We need the housing of a right-angle vacuum valve between a chamber and its pump. Datum is where the two port axes cross: one port faces sideways, the other down. Both take aluminium stub tubes, 44.5 outside and 38 bore, welded on with their ends 40 from the datum.

A disc of 54 mm diameter closes the lower port. Its rubber ring, 43.5 mean diameter, lands on a flat seat 20 below the datum under about 250 N of spring, and the disc lifts 12. The top, 40 above the datum, is closed by a flat cover of 76 diameter, sealed by a 63 x 3 O-ring and clamped from above by four M6 screws on a 62 square. Inside there is vacuum with traces of oxygen; outside, room air. 60 a year.

Two ports, a seat and a cover face all refer to one datum, so I mill the body from solid 6061 square bar in three set-ups. At 60 a year a casting would need a pattern and could leak through its pores.

The block is an 80 mm cube. A 58 mm bore from the top ends 20 below the datum, and its floor is the seat; around the 54 disc it leaves 2 mm. In the middle of each closed side 11 mm of wall stays beside the bore, and the M6 threads sit in the solid corners.

Both ports are bored 38. Round each I cut a moat 6 wide and 3 deep, which leaves at least 8 mm of wall under it and a neck of exactly the stub's section. Thin then meets thin, and the butt weld goes right through without the block drawing off the heat.

The cover's groove is 2.3 deep for the 3 mm ring: 23% squeeze. Seat and groove floor are finished to Ra 0.8.

The part in OpenSCAD (millimetres):

```openscad
// Valve body.

$fn = 96;
eps = 0.01;

PITCH_M6 = 1;
KF40_TUBE = 44.5;  // ISO 2861
KF40_BORE = 38;
VALVE_BODY = 80;
VALVE_BORE = 58;
VALVE_SEAT = -20;
VALVE_SCREWS = 62;
VALVE_MOAT = [KF40_TUBE, 6, 3];  // bore, width, depth: it leaves a neck of the stub's own section, for a butt weld right through
BONNET_GROOVE = [63, 4, 2.3];  // bore, width, depth

half = VALVE_BODY / 2;

// Cutters start at a mouth in the plane z = 0 and go up into the material.
module drill(d, depth) {
    translate([0, 0, -eps])
        cylinder(d = d, h = depth + eps);
}

// Blind tapped hole, drilled three pitches deeper than the thread.
module tap(d, depth, pitch) {
    drill(d, depth);
    drill(d - pitch, depth + 3 * pitch);
}

// A rectangle with round corners, extruded about z = 0.
module slab(a, b, radius, height) {
    linear_extrude(height = height, center = true)
        offset(r = radius)
            square([a - 2 * radius, b - 2 * radius], center = true);
}

// The groove of a face seal: size is bore, width, depth.
module groove(size) {
    rotate_extrude()
        translate([size[0] / 2, -eps])
            square([size[1], size[2] + eps]);
}

module port() {
    translate([0, 0, -half]) {
        drill(KF40_BORE, half);
        groove(VALVE_MOAT);
    }
}

difference() {
    slab(VALVE_BODY, VALVE_BODY, 4, VALVE_BODY);

    translate([0, 0, VALVE_SEAT])
        cylinder(d = VALVE_BORE, h = half - VALVE_SEAT + eps);

    // Ports in the bottom and the front
    for (turn = [0, -90])
        rotate([turn, 0, 0])
            port();

    // Bonnet seal and screws
    translate([0, 0, half])
        rotate([180, 0, 0]) {
            groove(BONNET_GROOVE);
            for (i = [-1, 1], j = [-1, 1])
                translate([i * VALVE_SCREWS / 2, j * VALVE_SCREWS / 2, 0])
                    tap(6, 15, PITCH_M6);
        }
}
```
